- A propeller motor's two ball bearings sit in one 16 mm bore. This part holds their outer rings apart and passes the rotor's lift from the lower to the upper.
- Space between the facing outer rings: 10.5 mm.
- The inner rings are 10.6 mm across and turn with the shaft at up to 4,400 rpm. Nothing fixed may touch them.
- It is slid in by hand after the upper bearing, before the lower one is pressed home.
- Load: 40 N of lift plus 25 N of bearing preload, along the axis.
- 400 a year.

The load is small: 65 N on a 55 mm² ring is 1.2 MPa. What counts is that the two ends are parallel and the length is right, since a skewed ring would tilt the bearings. I turn it from 6061 bar and face both ends.

The outside is 15.9 mm, so it slides into the 16 mm bore yet stays central within 0.05 mm. The 13.5 mm bore leaves a wall of 1.2 mm on the outer rings and clears the turning inner rings by 1.45 mm all round. The length is the full 10.5 mm.

The part in build123d (millimetres):

```python
"""Bearing spacer."""

from build123d import *

BASE_SPIGOT_Z = 14.5
BEARING_D = 16
BEARING_W = 5
BEARING_ZS = (BASE_SPIGOT_Z, 30)
LIP_D = 13.5
CUT = Mode.SUBTRACT
SPACER_D, SPACER_L = BEARING_D - 0.1, BEARING_ZS[1] - BEARING_ZS[0] - BEARING_W
d = SPACER_D
bore = LIP_D
height = SPACER_L

with BuildPart() as part:
    with BuildSketch():
        Circle(d / 2)
        Circle(bore / 2, mode=CUT)
    extrude(amount=height)

result = part.part
```
